An operator stands next to an open gear pair on a manipulator's tool. This part is the wall round the gears; a lid and a back plate close the rest. Depths are from the edge next to the post.

- Wheel: 165 mm over its teeth. Pinion: 72 mm over its teeth, 112.5 mm straight below.
- Wheel teeth lie at 8 to 33 mm depth. The lid sits at 104 mm.
- A crank, 48 mm wide, is bolted to the wheel at 33 to 53 mm depth and sticks out sideways well past the gears. Its centre line swings from 2° to 39° above level.
- The guard is fixed first; the wheel then slides in along its axle with the crank attached.
- A hand must not be pinched between the crank and the wall.
- 60 a year.

The wall has to enclose the teeth and still let a moving crank through. I laser-cut a strip of 1.5 mm DC01, with the crank's window in the flat, and roll it. Two arcs of 87 and 41 mm inside radius, joined by straight flanks, clear the teeth by 4.5 and 5 mm.

The window is open toward the lid's side, because the crank arrives with the wheel and has to slide in from there. It runs from 74° above level to a little way down the straight flank, which leaves 25 mm between the crank and the lower end, and 87 × sin(74° − 39°) − 24 = 26 mm at the upper. ISO 13854 asks for 25 mm for a finger; a window that ended at 72° would leave only 23 mm at the upper end, 2 mm short.

Beside the window a strip 31 mm deep stays in place. It covers 23 of the 25 mm of teeth and passes the crank with 2 mm to spare. The ends of the strip meet at a 1 mm seam on the flank, at the window's lower end.

The model, in build123d:

```python
"""Guard band. The z axis is the wheel's axis, y is up, and the crank sticks out toward x.

z = 0 is the lid's edge; the edge next to the post, from which the brief's depths run, is at z = 104.
"""

import math
from build123d import *

POST_L = 868  # from the post's top flange down to the pinion's axis
MODULE = 3
WHEEL_TEETH = 53
PINION_TEETH = 22
WHEEL_Z = -POST_L + MODULE * (WHEEL_TEETH + PINION_TEETH) / 2
GUARD_T, GUARD_R, GUARD_X = 1.5, (87, 41), (-146, -42)
GUARD_WINDOW, GUARD_STRIP, GUARD_LIP, GUARD_SEAM = 74, 31, 12, 1  # at 74 degrees the window's upper end stays 26 mm from the raised crank


def polar(r, angle):
    return r * math.cos(math.radians(angle)), r * math.sin(math.radians(angle))


GUARD_SPAN = WHEEL_Z + POST_L
GUARD_LEAN = math.degrees(math.asin((GUARD_R[0] - GUARD_R[1]) / GUARD_SPAN))
GUARD_FLANK = GUARD_SPAN * math.cos(math.radians(GUARD_LEAN))


def on_flank(side, along, out=0.0):
    """A place on the guard's straight flank, from where it leaves the small curve; y runs up the flank."""
    return Pos(0, -GUARD_SPAN) * Rot(0, 0, -side * GUARD_LEAN) * Pos(side * (GUARD_R[1] + out), along)


def guard_line(grow, lip=0, seam=0):
    """From lip down the far flank: round the wheel, round the pinion, and up that flank again as far as the seam."""
    big = CenterArc((0, 0), GUARD_R[0] + grow, -GUARD_LEAN, 180 + 2 * GUARD_LEAN)
    small = CenterArc((0, -GUARD_SPAN), GUARD_R[1] + grow, 180 + GUARD_LEAN, 180 - 2 * GUARD_LEAN)
    Line(big @ 1, small @ 0)
    Line(small @ 1, on_flank(1, GUARD_FLANK - lip - seam, grow).position)
    if lip:
        Line(on_flank(1, GUARD_FLANK - lip, grow).position, big @ 0)


wide = GUARD_X[1] - GUARD_X[0]
with BuildPart() as band:
    with BuildSketch():
        with BuildLine():
            guard_line(GUARD_T / 2, GUARD_LIP, GUARD_SEAM)
        trace(line_width=GUARD_T)
    extrude(amount=wide)
    with BuildSketch() as window:
        Polygon((0, 0), *[on_flank(1, GUARD_FLANK - GUARD_LIP - GUARD_SEAM / 2, out).position for out in (-10, 10)], polar(2 * GUARD_R[0], 0), polar(2 * GUARD_R[0], GUARD_WINDOW), align=None)
    extrude(window.sketch, amount=wide - GUARD_STRIP, mode=Mode.SUBTRACT)

result = band.part
```
